The rear end of a wheeled welder's cabinet, 420 mm wide and 498 high, joins floor pan to deck and carries fan, push handle, ports and side panels. Seen from behind, from its lower edge's middle, a fan ring of 313.6 bore stands at (25, 263) with four diagonal M6 guard screws on a 360 circle; M6 handle screws at (±178, 470) share 300 N, an M20 gland sits at (-186, 53), M16 ports at (-152, 53), (-152, 93), (-186, 93), a 12 mm grommet at (-170, 273), and M5 panel locks at (±199, 228), whose 24 mm lugs enter the sides 36 in. Pan threads (M6) lie 16 up, at 0, ±195 and on the sides 20 and 58 in; deck threads 482 up, 82 in; panel pins, 6 with 12 heads, 98 and 408 up, 65 in, with 10 of lift; we need 400 a year.

The fixings on the sides reach 82 mm in, so I fold the wall as a channel with 100 mm returns. These are also the cabinet's corner posts. One sheet of 1.5 mm DC01, laser-cut and folded, does it all.

The fan's opening has the ring's own bore, 313.6 mm, so there is no step in the air's way. It leaves 210 - 25 - 156.8 = 28 mm of sheet on the narrow side.

Each panel pin gets a keyhole. Its 13.6 mm hole passes the 12 mm head, and 10 mm lower a 7.6 mm slot holds the neck. The slots for the panels' lugs are 38 mm high: 24 for the lug, 10 for the lift and 2 spare at each end.

The guard's screws need clinch nuts, in 8.7 mm holes, because 1.5 mm of sheet would give an M6 thread only one and a half turns. The wall is powder coated once the ring is welded on, with the screw seats masked so that they conduct to earth.

The part in CadQuery (millimetres):

```python
"""Rear wall, seen from behind: x to the right, y up from the ground, outer face on z = 0. The middle of its lower edge is at (0, 72)."""

import cadquery as cq

SKIN = 1.2
WALL = 1.5
BRACKET = 2
CLEAR = {2.5: 2.9, 3: 3.4, 4: 4.5, 5: 5.5, 6: 6.6}
CLINCH = {4: (5.4, 7.9, 2), 5: (6.4, 8.7, 2), 6: (8.7, 11, 4)}  # hole, body, height
HALF_L, HALF_W = 430, 210
BASE_Z = 72
DECK_Z = 570
POST_W = 100
BASE_SCREW_Z, BASE_SCREW_X, BASE_SCREW_Y = 88, (372, 410), (-195, 0, 195)
DECK_SCREW_Z, DECK_SCREW_X = 554, 348
PIN_X, PIN_Z, PIN_NECK, PIN_HEAD, PIN_PLAY, PANEL_LIFT = 365, (170, 480), 6, 12, 1.6, 10
LUG_X = 395
LUG_Z = 300
LUG_W = 24
LOCK_Y = 199
BAR_Y = 178
BAR_Z = 542
FAN_AT = (25, 335)
FAN_RING_R = 158
GUARD_BOLT_R = 180
FAN_CABLE_AT = (-170, 345)
FAN_CABLE_HOLE = 12
MAINS_AT, FEEDER_AT, GAS_AT, CLIP_AT = (-186, 125), (-152, 125), (-186, 165), (-152, 165)

LOCK_SCREWS = [(y, LUG_Z) for y in (LOCK_Y, -LOCK_Y)]
POST_SCREWS = [(-BAR_Y, BAR_Z), (BAR_Y, BAR_Z)]


def end_wall():
    """A wall whose two returns are the corner posts, with keyholes for the side panels."""
    inner = HALF_W - WALL
    wall = (
        cq.Workplane("XZ", origin=(0, BASE_Z, 0))
        .polyline([
            (-HALF_W, -POST_W), (-HALF_W, 0), (HALF_W, 0), (HALF_W, -POST_W),
            (inner, -POST_W), (inner, -WALL), (-inner, -WALL), (-inner, -POST_W),
        ])
        .close()
        .extrude(-(DECK_Z - BASE_Z))
        .edges("|Y").edges(">>Z[-2]").fillet(WALL)
        .edges("|Y").edges(">Z").fillet(2 * WALL)
    )

    # Each cutter passes through both posts
    reach = HALF_W + 3
    screws = [(BASE_SCREW_Z, x - HALF_L) for x in BASE_SCREW_X] + [(DECK_SCREW_Z, DECK_SCREW_X - HALF_L)]
    screw_holes = cq.Workplane("YZ").pushPoints(screws).circle(CLEAR[6] / 2).extrude(reach, both=True)
    pin_heads = (
        cq.Workplane("YZ")
        .pushPoints([(z + PANEL_LIFT, PIN_X - HALF_L) for z in PIN_Z])
        .circle((PIN_HEAD + PIN_PLAY) / 2)
        .extrude(reach, both=True)
    )
    pin_necks = (
        cq.Workplane("YZ")
        .pushPoints([(z + (PIN_PLAY + PANEL_LIFT) / 2, PIN_X - HALF_L) for z in PIN_Z])
        .slot2D(PANEL_LIFT + PIN_NECK + PIN_PLAY, PIN_NECK + PIN_PLAY)
        .extrude(reach, both=True)
    )
    return (
        wall.cut(screw_holes).cut(pin_heads).cut(pin_necks)
        .copyWorkplane(cq.Workplane("XY"))
        .pushPoints([(y, BASE_SCREW_Z) for y in BASE_SCREW_Y])
        .hole(CLEAR[6])
    )


# for a panel's lug
lug_windows = (
    cq.Workplane("XY")
    .box(2 * HALF_W + 6, LUG_W + PANEL_LIFT + 4, 8)
    .edges("|X").fillet(2)
    .translate((0, LUG_Z + PANEL_LIFT / 2, LUG_X - BRACKET - HALF_L))
)

result = (
    end_wall()
    .cut(lug_windows)
    .copyWorkplane(cq.Workplane("XY"))
    .pushPoints(POST_SCREWS).hole(CLEAR[6])
    .pushPoints([MAINS_AT]).hole(20.4)
    .pushPoints([FAN_CABLE_AT]).hole(FAN_CABLE_HOLE)
    .pushPoints([FEEDER_AT, CLIP_AT, GAS_AT]).hole(16.2)
    .pushPoints(LOCK_SCREWS).hole(CLEAR[5])
    .pushPoints([FAN_AT]).hole(2 * (FAN_RING_R - SKIN))
    .center(*FAN_AT)
    .polarArray(GUARD_BOLT_R, 45, 360, 4).hole(CLINCH[6][0])
)
```
